At the lower end of one tube of a telescopic column, this part grips that tube and guides the next one inside it. Heights count from the top of the neighbouring ring below: the gripped tube, 76 mm across, 68 over its flats and 1.5 mm thick, ends at 3 mm, and the ring above, 118 mm across, rests at 13 mm with about 30 N. The inner tube is 68 mm across and 60 over its flats, each with a V-rib 6 mm wide; two plastic blocks, 7 mm thick, 12 wide and 8 high, bear on the ribs and must be adjustable. The gripped tube has such ribs too, and at its end each flat has a notch 13 mm wide and 7 mm high that lets a block through. Four M3 clinch nuts sit inside its flats, at a height of 7.8 mm and 11.5 mm to each side of the ribs' middle. Expect 490 N sideways on the blocks, and end stops 1.85 mm thick landing around the inner tube; 100 a year, indoors, in view.

Sideways load tries to spread the guide blocks, so the part is a closed ring. It is turned from 6061 tube to 118 mm, in line with the ring above, then milled inside and anodised.

Its 13 mm height is the whole space between its neighbours. A 3 mm lip carries the gripped tube's end and catches the inner tube's stops, and clears the inner tube itself by 0.4 mm. Above it the seat has 0.05 mm play on the flats.

Four M3 screws hold the tube by its flats. The wall is thick there, so their heads sit about 19 mm deep in counterbores and short 8 mm screws suffice. Each guide block has a 12 mm pocket, with an M6 set screw behind it in 19 mm of thread.

Both rims have a 0.8 mm chamfer, and two shallow grooves run down the outside.

The part in FreeCAD (millimetres):

```python
"""Fifth band."""

import FreeCAD as App
import Part
from FreeCAD import Vector

X = Vector(1, 0, 0)
Z = Vector(0, 0, 1)
BOTH = (-1, 1)
BAND_D = 118
BAND_H = 164 - 151  # heights of the undersides of the band above and this one on the whole column's scale; this part's own z = 0 is its underside
RIM_CHAMFER = 0.8
BAND_SEAM = (1.2, 1.5)
TUBE_D = (76, 68)  # the tube that the band is fixed to, and the next tube, which slides in it
TUBE_WALL = 1.5
TUBE_FLAT = 4
TUBE_CORNER = 3.5
RIB_ROOM = 7
GIB = (7, 12, 8)
GIB_Z = 1.2
GIB_ROOM = 3
LIP, LIP_PLAY, TUBE_SEAT_PLAY, SEAT_CORNER = 3, 0.4, (0.3, 0.05), 5  # a tube's seat has play on its round and on its flats
BAND_SCREW_UP, BAND_SCREW_Y, BAND_SCREW_L = 4.8, 11.5, 8
CLEARANCE = 3.4  # M3
CLINCH_H = 1.5  # height of an M3 self-clinching nut


def hole(d, at, along, deep):
    """A cutter for a hole that starts at a point and runs along a direction."""
    return Part.makeCylinder(d / 2, deep + 0.5, at - along * 0.5, along)


def round_upright(solid, radius):
    """Fillets the vertical edges of an upright solid."""
    return solid.makeFillet(radius, [e for e in solid.Edges if e.BoundBox.ZLength > 1])


def flat_x(d):
    return d / 2 - TUBE_FLAT


def tube_outline(d, z, round_play, flat_play, corner):
    """A tube's outside without its ribs, grown by its play, from a height up."""
    r, x = d / 2 + round_play, flat_x(d) + flat_play
    outline = Part.makeCylinder(r, BAND_H, Vector(0, 0, z))
    outline = outline.common(Part.makeBox(2 * x, 4 * r, BAND_H, Vector(-x, -2 * r, z)))
    return round_upright(outline, corner)


def band_section():
    """Half the section of the band's turned ring, on the side of a seam groove."""
    r, bore = BAND_D / 2, flat_x(TUBE_D[1]) - 2
    points = [(bore, 0), (r - RIM_CHAMFER, 0), (r, RIM_CHAMFER), (r, BAND_H - RIM_CHAMFER), (r - RIM_CHAMFER, BAND_H), (bore, BAND_H)]
    return Part.Face(Part.makePolygon([Vector(0, y, z) for y, z in points + points[:1]]))


def column_band():
    """The ring at the lower end of a tube: it holds the guide blocks (gibs) for the next tube, and its lip catches that tube's end stops."""
    r = BAND_D / 2
    band = band_section().revolve(Vector(0, 0, 0), Z, 360)

    # lip, with room for the next tube's ribs
    band = band.cut(tube_outline(TUBE_D[1], 0, LIP_PLAY, LIP_PLAY, TUBE_CORNER + LIP_PLAY))
    rib_room = Part.makeCylinder(RIB_ROOM / 2, BAND_H, Vector(-flat_x(TUBE_D[1]), 0, 0))
    band = band.cut(rib_room)
    band = band.cut(rib_room.rotated(Vector(0, 0, 0), Z, 180))

    # tube seat
    band = band.cut(tube_outline(TUBE_D[0], LIP, *TUBE_SEAT_PLAY, SEAT_CORNER))

    # gib pockets
    gib_back = flat_x(TUBE_D[1]) + GIB[0]
    pocket_x = gib_back + GIB_ROOM
    pockets = Part.makeBox(2 * pocket_x, GIB[1], BAND_H, Vector(-pocket_x, -GIB[1] / 2, GIB_Z))
    band = band.cut(round_upright(pockets, GIB_ROOM))

    # only a closed ring bears the side loads, so the seam of two halves is a groove
    seam_floor = r - BAND_SEAM[1]
    groove = Part.makeBox(BAND_SEAM[0], 2 * BAND_SEAM[1], BAND_H, Vector(-BAND_SEAM[0] / 2, seam_floor, 0))
    band = band.cut(groove)
    band = band.cut(groove.rotated(Vector(0, 0, 0), Z, 180))

    # the four screws that hold the band on the flats of its tube
    seat = flat_x(TUBE_D[0]) - TUBE_WALL - CLINCH_H + BAND_SCREW_L  # each screw ends flush with its nut
    for s in BOTH:
        for side in BOTH:
            at = Vector(s * r, side * BAND_SCREW_Y, LIP + BAND_SCREW_UP)
            band = band.cut(hole(CLEARANCE, at, X * -s, r - flat_x(TUBE_D[0])))
            band = band.cut(hole(6, at, X * -s, r - seat))

    # M6 holes behind the gibs
    for s in BOTH:
        at = Vector(s * r, 0, GIB_Z + GIB[2] / 2)
        band = band.cut(hole(6, at, X * -s, r - gib_back - GIB_ROOM))
    return band.removeSplitter()


result = column_band()
Part.show(result)
```
